- Removable top cover of an indoor patrol robot, over its electronics; keeps dust out. 200 a year.
- Datum: x centreline, y rear, z floor.
- Rests on a rubber band, 491 × 750 outside, from y 8, top at z 334.
- Six snap brackets are bonded inside its sides at x ±210, y 140, 215, 620.
- Lifts over a column, 110 × 55, at y 324, once the camera head on top, 350 wide, is off. A cover, 160 × 104, is bonded round it.
- A laser scanner, 88 in diameter, rises through at y 592. Its hood, open in front, foot 124, sits level at z 432 on three M3 screws on a 116 circle. The scanner's stand below, 100 × 80, reaches z 412.
- Level seats at z 344 for M16 fittings: antennas x ±171, y 64; stop button and lamp x ±62, y 68.
- M12 probe at x 0, y 232.
- Dark panels in both sides, y 250–527.

A cover half a metre wide at 200 a year does not pay for an injection mould, so I form it from 4 mm ABS sheet over a raised tool. About 3.2 mm is left on average after stretching. The antenna wells, up to 30 mm deep, have nearly twice the area of their mouths and come out at about 2 mm, which still carries an antenna of 115 g. Routing then makes the openings, and paint gives the finish.

Forming wants leaning walls and soft corners. The shoulders lean in by 18° and turn into the crown at a 10 mm radius. The crown is curved from end to end, which stiffens the thin sheet.

Its rear slopes, so the stop button, lamp and antennas stand in wells with level floors at z 344 and walls leaning 20°. A round plinth lifts the scanner hood to z 432 and leaves about 17 mm above the stand.

The column hole has 4 mm all round and the scanner hole 1.5, so the shell lifts straight off once the camera head is off and the leads of the shell's five fittings are unplugged. But the 1.5 mm ring round the scanner lies open behind the hood's window, and the shell as drawn lets dust in there. So I ask the designer of the scanner's mounting for a strip of soft foam, 8 thick and 20 high, glued round the scanner's body from z 412 to 432, below its window, which starts at z 440. The shell's underside, at about z 428.8, squeezes the strip by 3 mm, and the strip reaches 6.5 mm out under the hole's edge. A foam ring on the shell itself would rub over the scanner's window at each lift. The strip must be on before the shell is used; until then the ring stays open to dust. A field round the column cover is raised by 2.5 mm.

The model, in build123d:

```python
"""Upper shell."""

import functools
import math
from build123d import *

MAST_Y = 324
BODY_W = 500
UPPER_WALL = 3.23
BAND_Z = 318
BAND_H = 16
UPPER_Z, UPPER_W, SHOULDER_LEAN, SHOULDER_R = BAND_Z + BAND_H, 486, 18, 10
CROWN = [(9, 320), (14, 334), (24, 344), (48, 356), (92, 374), (160, 394), (265, 413), (400, 424), (500, 424), (600, 414), (675, 394), (730, 363), (752, 334), (757, 320)]  # y, z
BLEND_OUT, BLEND_IN, WELL_DRAFT = 6, 3, 20
FIELD_W, FIELD_Y, FIELD_R, FIELD_H, FIELD_EDGE_R = 226, (195, 465), 20, 2.5, 12  # the raised field round the pedestal
WELL_Z, WELL_Y, WELL_L, WELL_W = 344, 68, 208, 38  # the well that holds stop button and lamp
ANTENNA_X = 171
ANTENNA_Y = 64
ANTENNA_WELL = (32, 32, 6)  # each stands in a square well
BUTTON_X, PANEL_D, PROBE_Y = 62, 16, 232
INSET = [(250, 0), (283, 37), (390, 50), (415, 50), (490, 47), (527, 0)]  # y, and height up the shoulder
SCANNER_Y = 592
SCANNER_D = 88
PLINTH_Z, PLINTH_D, PLINTH_DRAFT = 432, 152, 35
HOOD_SCREW_R = 58
PEDESTAL_TOP = 529
COLUMN_W = 110
COLUMN_L = 55
COLUMN_R = 5
CLEARANCE = {3: 3.4, 4: 4.5, 5: 5.5, 6: 6.6, 8: 9}
X, Y, Z = Vector(1, 0, 0), Vector(0, 1, 0), Vector(0, 0, 1)
UNDER = (Align.CENTER, Align.CENTER, Align.MAX)
CUT = Mode.SUBTRACT
SIDES = (-1, 1)


def tan(degrees):
    return math.tan(math.radians(degrees))


def cos(degrees):
    return math.cos(math.radians(degrees))


def sin(degrees):
    return math.sin(math.radians(degrees))


def aim(point, way=Z, across=None):
    """A place at point whose z points along way."""
    return Location(Plane(point, x_dir=across, z_dir=way))


def ring_of(diameter, count=4, start=45):
    return [(diameter / 2 * cos(start + 360 * k / count), diameter / 2 * sin(start + 360 * k / count)) for k in range(count)]


def level(points, z=0.0, way=Z):
    """Places at the height z, for screws whose heads look along way."""
    return [aim((x, y, z), way) for x, y in points]


def within(frame, places):
    return [frame * place for place in places]


def lifted(places, height):
    return [place * Pos(0, 0, height) for place in places]


def disc(d, z0, z1, mode=Mode.ADD, at=(0, 0)):
    with Locations((*at, (z0 + z1) / 2)):
        Cylinder(d / 2, abs(z1 - z0), mode=mode)


def rounded(width, length, radius, at=(0, 0)):
    with BuildSketch() as sketch:
        with Locations(at):
            RectangleRounded(width, length, radius)
    return sketch.sketch


def prism(sketch, start, end, plane=Plane.XY, mode=Mode.ADD):
    """Extrudes a flat sketch on plane from one offset to another."""
    plane = Plane(plane) if isinstance(plane, Location) else plane
    extrude(plane.offset(start) * sketch, amount=end - start, dir=plane.z_dir, mode=mode)


def bore(places, d, depth):
    with Locations(*places):
        Cylinder(d / 2, depth, align=UNDER, mode=CUT)


def clear(places, size, depth):
    bore(places, CLEARANCE[size], depth)


@functools.cache
def crown_line(inset=0.0):
    """The upper shell's line from rear to front, in y and z."""
    line = Edge.make_spline([Vector(y, z) for y, z in CROWN])
    if not inset:
        return line
    steps = [(1 - cos(180 * k / 60)) / 2 for k in range(61)]
    return Edge.make_spline([line @ s + (line % s).rotate(Axis.Z, -90) * inset for s in steps])


def on_field(x, y):
    """A place on the upper shell's raised field, looking out of it."""
    line = crown_line()
    point = line.intersect(Edge.make_line((y, 0), (y, 1000))).vertices()[0]
    along = line.tangent_at(Vector(point))
    return aim((x, y, point.Y), (0, -along.Y, along.X), X) * Pos(0, 0, FIELD_H)


ANTENNA_PLACES = level([(s * ANTENNA_X, ANTENNA_Y) for s in SIDES], WELL_Z)
STOP_PLACE, LAMP_PLACE, PROBE_PLACE = Pos(BUTTON_X, WELL_Y, WELL_Z), Pos(-BUTTON_X, WELL_Y, WELL_Z), on_field(0, PROBE_Y)
HOOD_SCREWS = level(ring_of(2 * HOOD_SCREW_R, 3, -90), 0, -Z)


def crown_section(inset=0.0):
    line = crown_line(inset)
    with BuildSketch() as section:
        with BuildLine():
            add(line)
            Line(line @ 1, line @ 0)
        make_face()
    return section.sketch


def well(x, y, length, width, radius, inset):
    """The drafted room of a well in the upper shell."""
    grow = inset * tan(45 - WELL_DRAFT / 2)
    with BuildPart() as room:
        with BuildSketch(Plane.XY.offset(WELL_Z - inset)):
            with Locations((x, y)):
                RectangleRounded(length + 2 * grow, width + 2 * grow, radius + grow)
        extrude(amount=60, taper=-WELL_DRAFT)
        fillet(room.faces().sort_by(Axis.Z)[0].edges(), BLEND_IN + inset)
    return room.part


@functools.cache
def upper_form(inset=0.0, foot=UPPER_Z):
    """The upper shell as a solid, from the height foot up; with inset, the room inside it."""
    wells = [well(0, WELL_Y, WELL_L, WELL_W, 12, inset), *[well(s * ANTENNA_X, ANTENNA_Y, *ANTENNA_WELL, inset) for s in SIDES]]
    with BuildPart() as plinth:
        top = PLINTH_D / 2 - inset * tan(45 - PLINTH_DRAFT / 2)
        with Locations(Location((0, SCANNER_Y, PLINTH_Z - inset), (0, 0, 90))):
            Cone(top + 75 * tan(PLINTH_DRAFT), top, 75, align=UNDER)
        fillet(plinth.faces().sort_by(Axis.Z)[-1].edges(), BLEND_OUT - inset)
    with BuildPart() as field:
        prism(crown_section(inset - FIELD_H), -BODY_W, BODY_W, Plane.YZ)
        prism(rounded(FIELD_W - 2 * inset, FIELD_Y[1] - FIELD_Y[0] - 2 * inset, FIELD_R - inset, (0, sum(FIELD_Y) / 2)), UPPER_Z, PLINTH_Z, mode=Mode.INTERSECT)
        fillet(field.faces().sort_by(Axis.Z)[-1].edges(), FIELD_EDGE_R - inset)
    with BuildPart() as form:
        prism(crown_section(inset), -BODY_W, BODY_W, Plane.YZ)
        for s in SIDES:
            normal = Vector(s * cos(SHOULDER_LEAN), 0, sin(SHOULDER_LEAN))
            split(bisect_by=Plane(Vector(s * UPPER_W / 2, 0, UPPER_Z) - normal * inset, z_dir=normal), keep=Keep.BOTTOM)
        split(bisect_by=Plane.XY.offset(UPPER_Z - 10), keep=Keep.TOP)
        fillet(form.edges().sort_by(SortBy.LENGTH)[-2:], SHOULDER_R - inset)
        add(wells, mode=CUT)
        fillet(form.edges(Select.NEW), BLEND_OUT - inset)
        add(plinth.part)
        fillet(form.edges(Select.NEW), BLEND_OUT + inset)
        add(field.part)
        fillet(form.edges(Select.NEW), BLEND_IN + inset)
        split(bisect_by=Plane.XY.offset(foot), keep=Keep.TOP)
    return form.part


def inset_outline(grow, foot, lean=0):
    """The dark field on the shoulder, carried on down to foot; with the shoulder's lean, as it is seen from the side."""
    corners = [(y, v * cos(lean)) for y, v in INSET]
    (y0, _), (y1, v1), *_, (y3, v3), (y4, _) = corners
    with BuildSketch() as sketch:
        Polygon((y0 - 40 * (y1 - y0) / v1, -40), (y4 + 40 * (y4 - y3) / v3, -40), *corners[-2:0:-1], align=None)
        fillet([v for v in sketch.vertices() if v.Y > 0], 10)
        if grow:
            offset(amount=grow)
        split(bisect_by=Plane((0, foot, 0), z_dir=Y))
    return sketch.sketch


def column_opening():
    return rounded(COLUMN_W + 8, COLUMN_L + 8, COLUMN_R + 4, (0, MAST_Y))


with BuildPart() as shell:
    add(upper_form())
    add(upper_form(UPPER_WALL, UPPER_Z - 6), mode=CUT)
    prism(column_opening(), UPPER_Z, PEDESTAL_TOP, mode=CUT)
    disc(SCANNER_D + 3, UPPER_Z, PEDESTAL_TOP, CUT, (0, SCANNER_Y))  # the gap is open to dust until the scanner has its foam strip
    for s in SIDES:
        prism(Pos(0, UPPER_Z) * inset_outline(0, -8, SHOULDER_LEAN), s * (UPPER_W / 2 - 22), s * (UPPER_W / 2 + 2), Plane.YZ, CUT)
    bore(lifted([*ANTENNA_PLACES, STOP_PLACE, LAMP_PLACE], 1), PANEL_D + 0.5, 6)
    bore(lifted([PROBE_PLACE], 1), 12.2, 6)
    clear(within(Pos(0, SCANNER_Y, PLINTH_Z - 5), HOOD_SCREWS), 3, 6)

result = shell.part
```
